- Job: the lip on a wall fixture behind which a robot grapple's claw hooks. 12 a year.
- Datum: the fixture's axis, and z = 0 at the plane where the hook bears. The grapple comes from −z.
- Claw: 38 mm wide. Open, its hook reaches out to radius 69.4 mm and passes the lip up to 8 mm off centre. It then swings outward over the lip's inner edge until its tip is at radius 85.
- Pull: 4.8 kN toward −z, with sliding at every latching.
- Seat: an aluminium ring with a flat pocket 62 mm wide, open inward and outward; the ring's rim is at radius 93. Its floor may lie 4 to 8 mm below z = 0. Behind the claw the floor is cut away inside radius 80.
- Indoors, dry, no oil on the lip.

The lip must survive sliding under load, which bare aluminium would not. It is a separate plate of 420 stainless, milled from flat bar, hardened, ground to thickness and given a dry film.

The inner edge stands at radius 77. That leaves 7.6 mm for the open hook to pass and 8 mm of overlap when shut. The hook bears on about 38 × 5.5 mm, so 4,800 / 209 = 23 MPa.

The edge has two jobs. Below, a 3 mm bevel leads in a claw that arrives off centre: at 8 mm off, the hook reaches 77.4 mm, 0.4 mm past the edge. Above, a 1.5 mm radius lets the hook ride on. Together they take 4.5 mm, so the plate is 5 mm thick.

Two M3 screws hold it, at 89 mm from the axis and 10 mm either side of the middle. Their heads start at 86.2 mm, just outside the hook's tip. The plate is 61.6 mm wide, for 0.2 mm of play on each side.

The part in OpenSCAD (millimetres):

```openscad
// Strike plate. The hardened lip that a claw hooks behind, rounded where the hook rides on. The brief's z = 0 is z = 188 here

$fn = 96;

CLEAR_3 = 3.4;
FACE_R = 94;
LIP_Z = 188;
FIXTURE_R = 93;
LIP_R = 77;
BAY_W = 62;
STRIKE_T = 5;
STRIKE_LEAD = 3;
STRIKE_EDGE_R = 1.5;
STRIKE_HOLES = [[89, -10], [89, 10]];
PLAN_R = 2;

BAY_Z = LIP_Z - STRIKE_T;
eps = 0.01;

module rods(places, diameter, start, end) {
    for (p = places)
        translate([p[0], p[1], min(start, end)])
            cylinder(d = diameter, h = abs(end - start));
}

module plan() {
    offset(r = PLAN_R) offset(delta = -PLAN_R)
        intersection() {
            circle(FIXTURE_R, $fn = 720);
            translate([LIP_R, -(BAY_W - 0.4) / 2])
                square([FIXTURE_R, BAY_W - 0.4]);
        }
}

module profile() {
    polygon(concat(
        [for (a = [90 : 3.75 : 180])
            [LIP_R + STRIKE_EDGE_R * (1 + cos(a)), LIP_Z - STRIKE_EDGE_R * (1 - sin(a))]],
        [
            [LIP_R, BAY_Z + STRIKE_LEAD],
            [LIP_R + STRIKE_LEAD, BAY_Z],
            [FACE_R, BAY_Z],
            [FACE_R, LIP_Z]
        ]
    ));
}

difference() {
    intersection() {
        translate([0, 0, BAY_Z - eps])
            linear_extrude(height = STRIKE_T + 2 * eps)
                plan();
        rotate([90, 0, 0])
            linear_extrude(height = 2 * BAY_W, center = true)
                profile();
    }
    rods(STRIKE_HOLES, CLEAR_3, BAY_Z - eps, LIP_Z + eps);
}
```
